Behind the two front legs of a wooden display easel, a hidden cross-piece takes the pull of the bolt that clamps the board's ledge to their fronts. The legs are 276 mm apart, centre to centre, at the lowest setting and closer higher up, and each has a flat 7 mm wide along its back to bear on. The bolt, 4.83 mm in diameter, passes midway along the piece and pulls with up to 900 N; the piece must slide freely on it when the nut is eased. Users can push the assembly up to 126 mm sideways, and both legs must still be gripped fully. Bolt length leaves at most 35 mm for this piece, measured along the bolt. It is used in dry rooms, and 20,000 are made a year.

Length follows from the sideways push: 138 mm to a leg's centre, 3.5 mm to the edge of its flat and 126 mm of shift make 268 mm, so each half is 270 mm and the bar 540 mm.

It works as a beam with 450 N at each leg, or 62,100 N mm at the bolt. I stand the section with its deep side along the bolt, 32 mm deep and 16 mm high. Less the hole, that gives 1,790 mm³ and 35 MPa, about a third of oak's bending strength. The same strip turned flat would see 55 MPa and bend about four times as far.

The bar is a planed oak strip, crosscut and drilled once in the middle. The 5.5 mm hole leaves 0.7 mm of play on the bolt, enough to slide after lacquering. The long edges are rounded to 2 mm for the hands that reach behind.

CAD program (CadQuery, mm):

```python
"""Clamp bar."""

import cadquery as cq

CLEAR_D = 5.5  # where the clamp bar moves on its bolt
BAR_L, BAR_H, BAR_D = 540, 16, 32  # the clamp bar spans both legs however far the ledge is pushed aside
STRIP_R = 2  # long edges of ledge and clamp bar

result = (
    cq.Workplane("XY")
    .box(BAR_L, BAR_D, BAR_H)
    .edges("|X")
    .fillet(STRIP_R)
    .faces(">Y")
    .workplane(origin=(0, 0, 0))
    .hole(CLEAR_D)
)
```
